Each leg of a 30 kg drone is an 18 mm tube that leans outward by 23 degrees, and this part fixes its top under a flat frame plate. The datum is where the leg's axis meets the plate's underside. Three M4 screws come down through the plate at (±18, -2) and (0, -24), with y pointing outward. A shell below has two pegs at (±11, -16) that carry the part until it is screwed on; their shoulders are 5 mm under the plate, with 3 mm pins above. The leg passes through a 32 mm opening in the shell, 15 mm under the plate and centred 7 mm outward of the datum. The leg ends 10 mm down its axis from the datum, and has a 3.4 mm cross hole 33 mm down. A hard landing pushes up with 221 N at the skid, 521 mm down the leg. 4,000 are needed yearly, for wet fields.

The landing load bends the joint by 221 N x sin 23° x 0.51 m = 44 N m. A sloping sleeve on a flat flange would be slow to mill, and 4,000 a year pay for a die, so it is cast in A380 and powder-coated. The die opens along the leg, which lets the core form the bore.

The sleeve reaches 44 mm down the leg's axis. It is drilled to 18.1 mm, 34 mm deep, with a 2.4 mm wall at its mouth. Where the bore ends, bending gives about 47 MPa. A 3.4 mm cross hole, between flats for bolt head and nut, runs sideways, where landing bends the sleeve least.

The flange is 5 mm thick, to sit on the pegs' shoulders. Landing pulls hardest on the inboard screw, by about 0.8 kN, because the flange tips on its outer edge. The holes for the pegs are 3.3 mm, an easy drop-on fit.

The part in build123d (millimetres):

```python
"""Leg socket."""

import functools
import math
from build123d import *

ARM_Z = 516  # height of the arms' axes, and of the seam between the shells
M3_CLEAR = 3.4
PEG_PIN = (3, 2.8)
PLATE_T = 3
CORE_H = 36
SKID_Z = 15
LEG_LEAN = 23
LEG_D = 18
LEG_S0 = 10.5
LEG_SOCKET_D = 24
LEG_SOCKET_L = 44
LEG_SOCKET_END = 10
FLANGE_T = 5
SOCKET_BOLT_S, SOCKET_FLAT = -33, 12.3
FLANGE_SCREWS = [(18, -2), (-18, -2), (0, -24)]
FLANGE_PEGS = [(11, -16), (-11, -16)]  # the lower shell's pegs hold the socket until it is screwed on
CORE_Z0 = ARM_Z - CORE_H / 2
LEG_TOP_Z = CORE_Z0 - PLATE_T
LEG_TOP_S = (LEG_TOP_Z - SKID_Z) / math.cos(math.radians(LEG_LEAN))
LEG_L = round(LEG_TOP_S - LEG_SOCKET_END - LEG_S0)
LEG_DEPTH = LEG_S0 + LEG_L - LEG_TOP_S + LEG_SOCKET_L


def tan(degrees):
    return math.tan(math.radians(degrees))


def polar(r, degrees):
    return r * math.cos(math.radians(degrees)), r * math.sin(math.radians(degrees))


def inset(points, by):
    """An anticlockwise outline with every side moved inward."""
    moved = []
    for a, b, c in zip(points[-1:] + points[:-1], points, points[1:] + points[:1]):
        n, m = (Vector(p[1] - q[1], q[0] - p[0]).normalized() for p, q in ((a, b), (b, c)))
        shift = (n + m) * (by / (1 + n.dot(m)))
        moved.append((b[0] + shift.X, b[1] + shift.Y))
    return moved


def tiers(points, levels, radius=0):
    """A solid through (height, inset) levels of one anticlockwise outline."""
    return Solid.make_loft([(Pos(0, 0, z) * face_of(inset(points, by), radius)).outer_wire() for z, by in levels], ruled=True)


def face_of(points, radius=0):
    """A flat outline, with rounded corners."""
    face = Face(Wire.make_polygon(points))
    face = face if face.normal_at().Z > 0 else Face(Wire.make_polygon(points[::-1]))
    return face.fillet_2d(radius, face.vertices()) if radius else face


def spun(profile, axis=Axis.Z, angle=360):
    """A (radius, height) profile turned about z, or about x."""
    return Solid.revolve(Face(Wire.make_polygon([(r, 0, h) if axis == Axis.Z else (h, 0, r) for r, h in profile])), angle, axis)


def peg(at, d, z0, z1, draft=0.0):
    """An upright pin, of diameter d at z0, that narrows toward z1."""
    d1 = d - 2 * abs(z1 - z0) * tan(draft)
    return Pos(*at) * spun([(0, z0), (d / 2, z0), (d1 / 2, z1), (0, z1)])


def rod(start, way, d, length):
    return Solid.make_cylinder(d / 2, length, Plane(start, z_dir=way))


def drilled(start, way, d, depth):
    """A blind hole that ends in the drill's point."""
    return Plane(start, z_dir=way) * spun([(0, 0), (d / 2, 0), (d / 2, depth), (0, depth + 0.3 * d)])


PEG_HOLE_D = PEG_PIN[0] + 0.3
PLATE_PLANE = Plane((0, 0, 0), x_dir=(1, 0, 0), z_dir=(0, *polar(1, 90 - LEG_LEAN)))


@functools.cache
def make_leg_socket(machined=True):
    """The origin is where the leg's axis meets the plate's underside. z runs up the leg and y outward, square to it,
    so the plate lies tilted by 23 degrees here."""
    plan = [(24, -8), (24, 5), (9, 14), (-9, 14), (-24, 5), (-24, -8), (-5, -30), (5, -30)]
    drop = FLANGE_T / polar(1, LEG_LEAN)[0]
    flange = Solid.make_loft([(Pos(0, 0, z) * (PLATE_PLANE * face_of(inset(plan, by), 5 - by))).outer_wire()
                              for z, by in ((0, 0), (-drop, 0.3))], ruled=True)
    seats = [(SOCKET_FLAT, -3.5), (SOCKET_FLAT, 3.5), (-SOCKET_FLAT, 3.5), (-SOCKET_FLAT, -3.5)]  # for the cross bolt's head and nut
    ribs = tiers(seats, [(s, (SOCKET_BOLT_S + 3 - s) * tan(0.9)) for s in (-LEG_SOCKET_L, 8)])
    with BuildPart() as socket:
        add([solid.split(PLATE_PLANE, keep=Keep.BOTTOM) for solid in (peg((0, 0), LEG_SOCKET_D - 1, -LEG_SOCKET_L, 8, -0.9), ribs)])
        add(flange)
        add(peg((0, 0), LEG_D - 0.8, -LEG_SOCKET_L, 8, 1.6), mode=Mode.SUBTRACT)
        if machined:
            add(drilled((0, 0, -LEG_SOCKET_L), (0, 0, 1), LEG_D + 0.1, LEG_DEPTH), mode=Mode.SUBTRACT)
            for points, d in ((FLANGE_SCREWS, 4), (FLANGE_PEGS, PEG_HOLE_D)):
                add([PLATE_PLANE * peg(at, d, 0, -FLANGE_T - 1) for at in points], mode=Mode.SUBTRACT)
            add(rod((-SOCKET_FLAT, 0, SOCKET_BOLT_S), (1, 0, 0), M3_CLEAR, 2 * SOCKET_FLAT), mode=Mode.SUBTRACT)
    return socket.part


result = make_leg_socket()
```
